Last gear of an actuator's drive. It turns the screw through six loose 5 mm balls, and at overload it must move back along the shaft and run on while the shaft stands.

Datum: the driven plate's face, with distances running rearward.
- Balls: on a 15 mm radius, centres at 1.7 when seated. They rise 0.8 as they leave the plate's seats.
- Shaft: 9.95 mm.
- A thrust washer, 24 across, bears on the gear's rear face at 7.7. Springs press it with 146 N, and 247 N at full lift.
- Pinion: 17 teeth, module 0.8, 20°, axis 32.8 mm away, teeth from -6.8 to 10.7.

Torque is 2.4 Nm at about 250 rpm, with 3.8 Nm in a sudden jam. The casing's wall is 28.5 mm from the axis. Greased, enclosed. We build 4,000 a year.

The centre distance sets the teeth: 2 x 32.8 / 0.8 - 17 = 65. The tips reach 26.8 mm and clear the casing.

At 7 mm wide the gear stays within the pinion's teeth through its 0.8 mm lift. In a jam each tooth carries 3.8 Nm / 26 mm = 146 N. That is modest for 16MnCr5, which is turned, hobbed and case hardened, mainly for the balls and the sliding bore. The bore is ground to 10 mm, 0.05 over the shaft, and has no keyway, so that the gear can slide and run on.

The ball pockets are 5.1 across and 3.5 deep. That is more than half a ball, so the balls stay with the gear. They stand out 1.5 mm, which leaves 0.7 mm between gear and plate when seated. On the 15 mm radius each pocket has about 7.4 mm of steel both toward the bore and toward the tooth roots.

The part in CadQuery (millimetres):

```python
"""Output gear. Z = 0 is its rear face, 7.7 behind the driven plate's face when seated; Z runs forward, toward the plate."""

from math import acos, cos, pi, radians, sin, tan
import cadquery as cq

EDGE = 0.5
MODULE, PRESSURE_ANGLE, BACKLASH = 0.8, 20, 0.05
OUTPUT_TEETH = 65
WHEEL_W = 7
GEAR_BORE = 10
BALLS = 6
BALL_R = 15
POCKET_D = 5.1
POCKET_L = 3.5


def tip_diameter(teeth):
    return MODULE * (teeth + 2)


def gear_blank(teeth, width):
    """Involute teeth, the first on +X."""
    pitch, angle = MODULE * teeth / 2, radians(PRESSURE_ANGLE)
    base, root, tip = pitch * cos(angle), pitch - 1.25 * MODULE, tip_diameter(teeth) / 2
    start, flank = max(base, root - 0.1), []
    for step in range(6):
        r = start + (tip - start) * (step / 5) ** 1.5
        roll = acos(base / r)
        half = (pi * MODULE / 2 - BACKLASH) / (2 * pitch) + tan(angle) - angle - tan(roll) + roll
        flank.append((r * cos(half), r * sin(half)))
    opposite = [(x, -y) for x, y in reversed(flank)]
    tooth = (
        cq.Workplane("XY")
        .moveTo(*flank[0])
        .spline(flank[1:], includeCurrent=True)
        .threePointArc((tip, 0), opposite[0])
        .spline(opposite[1:], includeCurrent=True)
        .close()
        .extrude(width)
        .val()
    )
    ring = cq.Workplane("XY").polarArray(0, 0, 360, teeth).eachpoint(lambda loc: tooth.moved(loc))
    return cq.Workplane("XY").circle(root).extrude(width).union(ring)


bore = cq.Workplane("XY").circle(GEAR_BORE / 2).extrude(WHEEL_W)

pockets = (
    cq.Workplane("XY", origin=(0, 0, WHEEL_W - POCKET_L))
    .polarArray(BALL_R, 0, 360, BALLS)
    .circle(POCKET_D / 2)
    .extrude(POCKET_L)
    .faces("<Z")
    .edges()
    .fillet(EDGE)
)

result = gear_blank(OUTPUT_TEETH, WHEEL_W).cut(bore).cut(pockets)
```
